Two of these, one turned over end for end, meet 21.8 mm from their outer faces as a 1U finger channel, 482.6 mm wide, which carries 25 N of 7 mm patch cords 66 mm before the rack posts, lets them in singly from the front and passes 14 mm plugs to the rear. From the post face, the centre and the outer face, each takes one M6 x 16 screw a side, 232.55 mm out and 21.8 mm in, passes between posts 450 mm apart, and carries a snap-on cover whose edge channel grips a 4.4 mm radius from 75° to 285° (0° rearward, 90° inward) about a line 131.8 mm forward and 5.7 mm in; after 110° the cover's edge, 5.7 mm from that line, must stop under 20 N at its free edge. It works at up to 60 °C in flame class V-0; 200,000 a year.

V-0 ABS is injection moulded and pulled across the finger row, so the wide bars on the finger tips release without slides. Because the piece mates with its own twin, one mould serves both halves.

The fingers are U sections with 2.2 mm walls, open outward. Their tip bars leave 4.5 mm slits, and the fingers spring aside for a 7 mm cord. Two recesses in the joint edge become 109 × 23 mm openings for the plugs; 3 mm floors and crossed ribs stiffen the spine there.

Two 17 mm hooks with 1.1 mm barbs lock the halves at about 1.1% strain. Six tight dowels take shear. Each ear has a 3.5 mm lug that laps the twin's, so the screw clamps 7 mm and keeps 9 mm for washer and thread.

Three 29 mm lips carry the cover on round curls, hollowed to avoid thick plastic. Ribs under each lip stop the opened cover's edge.

CAD program (build123d, mm):

```python
"""Body half."""

from math import asin, cos, degrees, radians, sin, tan
from build123d import *

PANEL_W, PANEL_H = 482.6, 43.6  # EIA-310 19-inch rack, 1U
HALF_H = PANEL_H / 2
WALL, RIB = 2.2, 1.8
DRAFT, FACE_DRAFT = 1, 0.5
PLAY, SNUG = 0.2, 0.1
EAR_D, CORNER_R = 16, 1
BOX_W, BOX_D = 447, 17  # EIA-310: passes between posts 450 apart
RIB_X = (17.5, 70, 105, 140, 193)
WINDOW_X, WINDOW_W, WINDOW_H, WINDOW_R, RIM_R = 107.5, 109, 23, 9, 2
SILL = 3  # the floor under each window twists with the cords' weight, and leads the melt to the ends
CROSS_ANGLE, CROSS_Z = 39, 3  # crossed ribs from finger root to rear wall stiffen the spine against twist
BRACE_Z = 5.5  # ribs across each finger root and under each lug
SLOT_X, SLOT_L, SLOT_H = 465.1 / 2, 10, 6.6  # EIA-310 middle hole of the unit (universal rails), for an M6 or #12-24 screw
LUG_H, LUG_T = 14.6, 3.5  # an M6 x 16 or #12-24 x 5/8 screw reaches through two lugs
SEAT_W, SEAT_H = 16, 13.5  # flat seat on the rear lug, which bears on the post
FINGERS, PITCH = 12, 35
KNEE_Y, TIP_Y = -60, -115.5
FINGER_ROWS = ((-EAR_D, 15, 13.5, 7), (-38, 11, 10, 5), (KNEE_Y, 9.5, 8, 4.3))
BLEND_ROWS = ((-15.5, 20.5, 16.3, 9), (-17, 16.2, 14, 7), (-20.5, 12.5, 11.8, 5.3))
SLOPE_W, SLOPE_H, SLOPE_RAMP = 410, 3, 4
BAR_L, BAR_D, BAR_R, SOFT_R = 30.5, 6.5, 2.5, 1
TAB_X, TAB_Y, TAB_W, TAB_H, TAB_R, TAB_T = 87.5, -117.5, 14, 18, 6.5, 2.8
END_X = 221.5  # inner side of an end finger
END_ROWS = ((-15, 19, 14, 8), (-41, 18.8, 11.2, 8), (-67, 18.5, 10.2, 8), (-93, 18.2, 10, 8), (-119, 18, 10, 8))
END_TAB = ((212.5, 0, 0), (213, 17, 6), (225.5, 17, 4), (229, 10.3, 3), (239.7, 10.3, 7.5), (240, 0, 0))  # x, z, radius
RUNGS, RUNG_PITCH = 5, 19.6
LIP_X, LIP_L = (-192.5, 17.5, 192.5), 29
HINGE_Y, HINGE_Z = -131.8, 5.7
CURL_R, ARCH_R = 4.4, 0.5
NECK_ANGLE, NECK_T, CREST_H = 56.5, 1.8, 6.5  # between the ends of the cover's edge channel, at 75° when shut and 35° when open
LEG_R, LEG_ANGLE, LEG_WALL = 6.2, 38, 2
SUPPORT_PITCH, STOP_H = 12, 3  # support ribs, and their face on which the open cover's edge bears
HOLLOW_L, HOLLOW_Y, HOLLOW_D, HOLLOW_Z = 11, -2.3, 3.3, -1.6
PORT_L, PORT_BLADE = 5, 1.6  # the blade is the mould's steel behind the curl
PAD_X, PAD_Y, PAD_Z, PAD_W, PAD_H = -10, 7.2, 2.5, 8, 4.5
SWING = 110  # from shut until the cover's edge meets the support ribs
HOOK_X, HOOK_W, HOOK_T, HOOK_L, HOOK_GAP = (-192.5, 17.5), 7, 1.6, 17, 0.3
BARB, BARB_LAND, BARB_H, CORE_PIN = 1.1, 0.8, 3.5, (4.5, 8.5)
BARB_SLOPE, BARB_DRAW = 15, 0.04  # the barb wedges on its catch, and so draws the halves together
DOWEL_X, DOWEL_Y, DOWEL_D, DOWEL_H, DOWEL_LEAD = (-35, 175, 210), 10, 4, 3, 0.6
DOWEL_GRIP = 0.08  # a round dowel is this tight between the flats of its hexagonal hole
LEAN = tan(radians(DRAFT))
EAR_W = (PANEL_W - BOX_W) / 2
TROUGH_Y = -EAR_D / 2
LAP_Z = HALF_H - LUG_H / 2 - PLAY
CATCH_Z = HALF_H - HOOK_L
FINGER_X = [(i - (FINGERS - 1) / 2) * PITCH for i in range(FINGERS)]
GAP_X = [(i - FINGERS / 2) * PITCH for i in range(FINGERS + 1)]
BAR_Y = TIP_Y - BAR_D / 2
PORT_X = [side * (HOLLOW_L + WALL) / 2 for side in (-1, 1)]
BASE = (Align.CENTER, Align.MIN)
UP = (Align.CENTER, *BASE)
HOOKS = [Location((x, TROUGH_Y, 0), (0, 0, 180 * (x < 0))) for x in HOOK_X]
CATCHES = [Location((-x, TROUGH_Y, 0), (0, 0, 180 * (x < 0))) for x in HOOK_X]
DOWELS = [(x, side * DOWEL_Y) for x in DOWEL_X for side in (-1, 1)]
LIPS = [Location((x, HINGE_Y, HINGE_Z)) for x in LIP_X]


def polar(radius, angle):
    return radius * cos(radians(angle)), radius * sin(radians(angle))


def on_line(distance, angle, z):
    """The point at height z on a line that passes the hinge line at that distance, in that direction."""
    return (distance - z * sin(radians(angle))) / cos(radians(angle)), z


def wedge(plane, width):
    """A long bar whose sides lean in with the draft; what is trimmed to it gets that draft."""
    with BuildPart() as part:
        with BuildSketch(plane):
            Trapezoid(width, HALF_H, 90 - DRAFT, align=BASE)
        extrude(amount=PANEL_W, both=True)
    return part.part


def arch(y, width, height, radius, inset=0):
    """The section of a finger at y or, with an inset, of its hollow."""
    with BuildSketch(Plane.XZ.offset(-y)) as section:
        Trapezoid(width - 2 * inset, height - inset, 90 - DRAFT, align=BASE)
        fillet(section.vertices().group_by(Axis.Y)[-1], radius - inset)
    return section.sketch.face()


def windows(grow=0):
    """The room of the two pass-through openings."""
    with BuildPart() as part:
        with BuildSketch(Plane.XZ) as section:
            with Locations([(x, HALF_H - WINDOW_H / 2 - grow) for x in (-WINDOW_X, WINDOW_X)]):
                Trapezoid(WINDOW_W + 2 * grow, HALF_H, 90 + DRAFT, align=BASE)
            fillet(section.vertices().group_by(Axis.Y)[0], WINDOW_R + grow)
        extrude(amount=2 * BOX_D, both=True)
    return part.part


def seat(grow=0):
    """The flat round the left slot, in the mounting face."""
    with BuildSketch(Plane.XZ) as face:
        with Locations((-SLOT_X, HALF_H)):
            SlotOverall(SEAT_W + 2 * grow, SEAT_H + 2 * grow)
    return face.sketch


def brace():
    """A rib along x, to be left standing in a hollow."""
    with BuildPart() as part:
        with BuildSketch(Plane.XY.offset(BRACE_Z)):
            Rectangle(EAR_W, RIB)
        extrude(amount=HALF_H, taper=-FACE_DRAFT)
    return part.part


def ear_cell():
    """The hollow of an ear, with a rib under the lug."""
    with BuildPart() as part:
        with BuildSketch():
            RectangleRounded(EAR_W - WALL, EAR_D - 2 * WALL, CORNER_R)
        extrude(amount=LAP_Z - WALL, taper=DRAFT)
        add(brace(), rotation=(0, 0, 90), mode=Mode.SUBTRACT)
    return part.part


def spine():
    """The spine, still solid, and its ears. The right ear has a front lug and the left a rear one, so two halves lap."""
    lap_x, lap_y = BOX_W / 2 + EAR_W - PLAY, LUG_H / 2 * LEAN
    cell_x = (BOX_W + EAR_W - WALL) / 2
    with BuildPart() as part:
        with BuildSketch() as plan:
            with Locations((0, -EAR_D)):
                Rectangle(PANEL_W, EAR_D, align=BASE)
            Rectangle(BOX_W, BOX_D, align=BASE)
            fillet([v for v in plan.vertices() if v.Y > WALL or v.Y > -WALL and abs(v.X) > SLOT_X], CORNER_R)
        extrude(amount=PANEL_H, taper=FACE_DRAFT)
        with BuildSketch(Plane.XZ):
            Rectangle(PANEL_W, HALF_H, align=BASE)
            with Locations((-SLOT_X, HALF_H), (SLOT_X, HALF_H)):
                SlotOverall(EAR_W, LUG_H)
        extrude(amount=2 * BOX_D, both=True, mode=Mode.INTERSECT)
        add(windows(), mode=Mode.SUBTRACT)
        fillet([e for e in part.edges(Select.LAST) if abs(e.center().Y) > EAR_D - WALL and e.center().Z < HALF_H - SNUG], RIM_R)
        # seats for the other half's lugs, and room for the screw's head
        with BuildSketch(Plane.XY.offset(LAP_Z)):
            behind, before = EAR_D / 2 + lap_y, -EAR_D / 2 - lap_y
            with Locations((lap_x, behind - LUG_T), (lap_x, before - 2 * LUG_T), (-lap_x, before - LUG_T)):
                Rectangle(2 * EAR_W, EAR_D)
        extrude(amount=HALF_H, taper=-DRAFT, mode=Mode.SUBTRACT)
        extrude(seat(), WALL / 2)
        with Locations((-cell_x, TROUGH_Y), (cell_x, TROUGH_Y)):
            add(ear_cell(), mode=Mode.SUBTRACT)
    return part.part


def pockets():
    """The spine's hollows, open to the outer face: a trough and a row of cells behind it, both with crossed ribs."""
    ribs = sorted(side * x for x in (*RIB_X, BOX_W / 2 - WALL + RIB / 2) for side in (-1, 1))
    with BuildPart() as part:
        with BuildSketch() as plan:
            with Locations((0, TROUGH_Y)):
                Rectangle(BOX_W - 2 * WALL, EAR_D - 2 * WALL)
            for left, right in zip(ribs, ribs[1:]):
                with Locations(((left + right) / 2, 0)):
                    Rectangle(right - left - RIB, BOX_D - WALL, align=BASE)
            fillet(plan.vertices(), CORNER_R)
        extrude(amount=HALF_H - WALL, taper=DRAFT)
        add(windows(SILL), mode=Mode.SUBTRACT)
        for angle in (-CROSS_ANGLE, CROSS_ANGLE):
            with BuildSketch(Plane.XY.offset(CROSS_Z)):
                with Locations([(x, -WALL / 2) for x in GAP_X]):
                    Rectangle(RIB, 2 * HALF_H, rotation=angle)
            extrude(amount=HALF_H, taper=-FACE_DRAFT, mode=Mode.SUBTRACT)
    return part.part


def slots(length):
    """The room of both rack slots, from the front of the lugs backward."""
    with BuildPart() as part:
        with BuildSketch(Plane.XZ.offset(2 * LUG_T + PLAY)):
            with Locations((-SLOT_X, HALF_H), (SLOT_X, HALF_H)):
                SlotOverall(SLOT_L, SLOT_H)
        extrude(amount=-length, taper=-DRAFT)
    return part.part


def finger(inset=0):
    """An inner finger, flared at its root and domed at both ends or, with an inset, its hollow."""
    sections = [arch(*row, inset) for row in FINGER_ROWS]
    tip = arch(TIP_Y, *FINGER_ROWS[-1][1:], inset)
    with BuildPart() as part:
        loft(sections)
        extrude(sections[-1], KNEE_Y - TIP_Y, dir=(0, -1, 0))
        revolve(sections[0].split(Plane.YZ), Axis((0, -EAR_D, 0), (0, 0, 1)), 180)
        revolve(tip.split(Plane.YZ), Axis((0, TIP_Y, 0), (0, 0, -1)), 180)
    return part.part


def blend():
    """The blend round a finger's root."""
    sections = [arch(*row) for row in BLEND_ROWS]
    with BuildPart() as part:
        loft(sections)
    return part.part


def slope():
    """The relief that sets the fingers' roots in from the outer face."""
    with BuildPart() as part:
        with BuildSketch(Plane.YZ):
            Polygon((KNEE_Y, 0), (TROUGH_Y, 0), (TROUGH_Y, SLOPE_H), (-EAR_D, SLOPE_H), align=None)
        extrude(amount=SLOPE_W / 2, both=True)
        with BuildSketch(Plane.XZ):
            end = SLOPE_W / 2
            Polygon((-end, 0), (end, 0), (end - SLOPE_RAMP, SLOPE_H), (SLOPE_RAMP - end, SLOPE_H), align=None)
        extrude(amount=-KNEE_Y, mode=Mode.INTERSECT)
    return part.part


def t_bar():
    """The bar across a finger's tip, which keeps cords in their gap."""
    with BuildPart() as part:
        with BuildSketch():
            RectangleRounded(BAR_L, BAR_D, BAR_R)
        extrude(amount=WALL)
        fillet(part.edges().group_by(Axis.Z)[-1], SOFT_R)
    return part.part


def retainer():
    """The tab that keeps the bundle in while the cover is open."""
    with BuildPart() as part:
        extrude(arch(0, TAB_W, TAB_H, TAB_R), TAB_T, both=True)
        add(wedge(Plane.YZ, TAB_T), mode=Mode.INTERSECT)
        fillet([e for e in part.edges() if e.center().Z > SNUG and abs(e.center().Y) > SNUG], SOFT_R)
    return part.part


def end_sections(inset=0):
    """The sections of the right end finger or, with an inset, of its hollow."""
    return [Pos(END_X + row[1] / 2, 0) * arch(*row, inset) for row in END_ROWS]


def end_mouth():
    """The recess in the right end finger's tip."""
    return extrude(end_sections(WALL)[-1], TAB_T, dir=(0, -1, 0))


def end_finger():
    """The right end finger, with its ladder of ribs and its retainer."""
    with BuildPart() as hollow:
        loft(end_sections(WALL))
        add(end_mouth())
        with BuildSketch():
            with Locations([(SLOT_X, -EAR_D + RIB / 2 - (i + 1) * RUNG_PITCH) for i in range(RUNGS)]):
                Rectangle(PITCH, RIB)
        extrude(amount=HALF_H, taper=-DRAFT, mode=Mode.SUBTRACT)
    with BuildPart() as part:
        tip_y = END_ROWS[-1][0]
        with BuildSketch(Plane.XZ.offset(-tip_y)) as tab:
            Polygon([corner[:2] for corner in END_TAB], align=None)
            for x, z, radius in END_TAB[1:-1]:
                fillet(tab.vertices().sort_by_distance((x, z, 0))[0], radius)
        extrude(amount=TAB_T, both=True)
        add(Pos(0, tip_y) * wedge(Plane.YZ, TAB_T), mode=Mode.INTERSECT)
        fillet([e for e in part.edges() if e.center().Z > SNUG and abs(e.center().Y - tip_y) > SNUG], SOFT_R)
        loft(end_sections())
        add(Pos(END_X + FINGER_ROWS[0][1] / 2, 0) * blend().split(Plane.XY.offset(LAP_Z), Keep.BOTTOM))
        add(hollow.part, mode=Mode.SUBTRACT)
    return part.part


def pins(length, depth, y, z):
    """Two openings in the top of a lip, from y rearward and down to z."""
    with BuildPart() as part:
        with BuildSketch(Plane.XY.offset(z)):
            with Locations([(x, y) for x in PORT_X]):
                Rectangle(length, depth, align=BASE)
        extrude(amount=3 * CURL_R, taper=-DRAFT)
    return part.part


def lip_openings():
    """Two hollows in the curl, and behind them two ports through which the mould rounds its back."""
    with BuildPart() as part:
        add(pins(PORT_L, CURL_R + PORT_BLADE, 0, 0))
        Cylinder(CURL_R, LIP_L, rotation=(0, 90, 0), mode=Mode.SUBTRACT)
        add(pins(HOLLOW_L, HOLLOW_D, HOLLOW_Y, HOLLOW_Z))
    return part.part


def lip():
    """A hinge lip: a round curl on which the cover turns, held by a neck from a leaning leg."""
    front, back = BAR_Y - BAR_D / 2 - HINGE_Y, TIP_Y - HINGE_Y
    spread = degrees(asin(NECK_T / 2 / CURL_R))
    nape, throat = polar(CURL_R, NECK_ANGLE + spread), polar(CURL_R, NECK_ANGLE - spread)
    crest = on_line(-NECK_T / 2, NECK_ANGLE - 90, CREST_H)
    crown, heel = (on_line(LEG_R + LEG_WALL, LEG_ANGLE, z) for z in (CREST_H, WALL / 2 - HINGE_Z))
    apex = polar(LEG_R / cos(radians(NECK_ANGLE - spread - LEG_ANGLE)), NECK_ANGLE - spread)
    knee = on_line(LEG_R, 90 - LEG_ANGLE, front)[::-1]
    chin = polar(CURL_R, spread - NECK_ANGLE - 2 * DRAFT)  # under the neck the curl's back is flat, so that the core draws
    toe, shin = (on_line(HINGE_Z, SWING - 90, z - HINGE_Z) for z in (0, STOP_H))
    with BuildPart() as part:
        with BuildSketch(Plane.YZ) as profile:
            with BuildLine():
                Polyline(nape, crest, crown, heel, (heel[0], -HINGE_Z), (front, -HINGE_Z), knee, apex, throat, chin)
                ThreePointArc(chin, (-CURL_R, 0), nape)
            make_face()
            for corner in (nape, crest, apex):
                fillet(profile.vertices().sort_by_distance(corner)[0], ARCH_R)
        extrude(amount=LIP_L / 2, both=True)
        # in the ports the curl is round all about, and carries the open cover's edge channel
        with BuildSketch(*[Plane.YZ.offset(x) for x in PORT_X]):
            Circle(CURL_R)
        extrude(amount=PORT_L / 2, both=True)
        add(lip_openings(), mode=Mode.SUBTRACT)
        # three support ribs: before the leg they stop the open cover, and behind it they stiffen the leg
        with BuildSketch(*[Plane.YZ.offset(i * SUPPORT_PITCH) for i in (-1, 0, 1)]):
            thigh = (shin[0] - CURL_R * LEAN, shin[1] + CURL_R)
            Polygon(toe, (heel[0], -HINGE_Z), (back - SOFT_R, heel[1]), crown, thigh, shin, align=None)
        extrude(amount=RIB / 2, both=True)
        with BuildSketch(Plane.XY.offset(PAD_Z)):
            with Locations((PAD_X, PAD_Y)):
                Rectangle(PAD_W, RIB)
        extrude(amount=PAD_H, taper=DRAFT)
        add(Pos(0, 0, -HINGE_Z) * wedge(Plane.XZ, LIP_L), mode=Mode.INTERSECT)
    return part.part


def hook():
    """A snap hook on the joint face, its barb toward +x, before the core pin undercuts it."""
    top, back = HOOK_L + BARB_H, -HOOK_GAP - HOOK_T
    with BuildPart() as part:
        with BuildSketch(Plane.XZ):
            Polygon((back - 2 * top * LEAN, 0), (BARB, 0), (BARB, HOOK_L + BARB_LAND), (back / 2, top), (back, top), align=None)
        extrude(amount=HOOK_W, both=True)
        add(wedge(Plane.YZ, HOOK_W), mode=Mode.INTERSECT)
    return Pos(0, 0, HALF_H) * part.part


def core_pins():
    """The room under each barb, and the holes where the other half's hooks come through."""
    barb_z = HALF_H + HOOK_L - BARB_DRAW
    with BuildPart() as part:
        for places, start, top in ((HOOKS, -HOOK_GAP - 2 * HOOK_L * LEAN, barb_z + BARB_LAND), (CATCHES, 0, HALF_H)):
            with BuildSketch(Plane.XY.offset(CATCH_Z)):
                with Locations([place * Pos(start + CORE_PIN[0] / 2, 0) for place in places]):
                    Rectangle(*CORE_PIN)
            extrude(amount=top - CATCH_Z, taper=DRAFT)
        with Locations([place * Location((0, 0, barb_z), (0, -BARB_SLOPE, 0)) for place in HOOKS]):
            Box(HOOK_L, HOOK_L, BARB_H, align=UP, mode=Mode.SUBTRACT)
    return part.part


def dowel():
    with BuildPart() as part:
        Cylinder((DOWEL_D + DOWEL_GRIP) / 2, DOWEL_H, align=UP)
        chamfer(part.edges().sort_by(Axis.Z)[-1], DOWEL_LEAD)
    return part.part


def dowel_holes():
    """The holes for the other half's dowels."""
    with BuildPart() as part:
        with BuildSketch(Plane.XY.offset(HALF_H)):
            with Locations([(-x, y) for x, y in DOWELS]):
                RegularPolygon(DOWEL_D / 2, 6, major_radius=False)
        extrude(amount=-DOWEL_H)
    return part.part


fingers = [(x, 0) for x in FINGER_X]
with BuildPart() as half:
    add(spine())
    with Locations(fingers):
        add(finger())
    # the roots at the windows run out in their domes, without a blend
    with Locations([(x, 0) for x in FINGER_X if abs(abs(x) - WINDOW_X) > WINDOW_W / 2 + WINDOW_R]):
        add(blend())
    with Locations([(x, BAR_Y) for x in FINGER_X]):
        add(t_bar())
    with Locations((-TAB_X, TAB_Y), (TAB_X, TAB_Y)):
        add(retainer())
    with Locations(LIPS):
        add(lip())
    right = end_finger()
    add(right)
    mirror(right, Plane.YZ)
    with Locations(fingers):
        add(finger(WALL) - Pos(0, RIB / 4 - EAR_D) * brace(), mode=Mode.SUBTRACT)
    add([pockets(), slope(), slots(EAR_D)], mode=Mode.SUBTRACT)
    # snap hooks, and the ribs on which the other half's hooks catch
    with Locations(HOOKS):
        add(hook())
    with BuildSketch(Plane.XY.offset(CATCH_Z)):
        with Locations([place * Pos(-RIB / 2, 0) for place in CATCHES]):
            Rectangle(RIB, EAR_D - WALL)
    extrude(amount=HALF_H - WALL / 2 - CATCH_Z, taper=-DRAFT)
    with Locations([(x, y, HALF_H) for x, y in DOWELS]):
        add(dowel())
    add([core_pins(), dowel_holes()], mode=Mode.SUBTRACT)

result = half.part
```
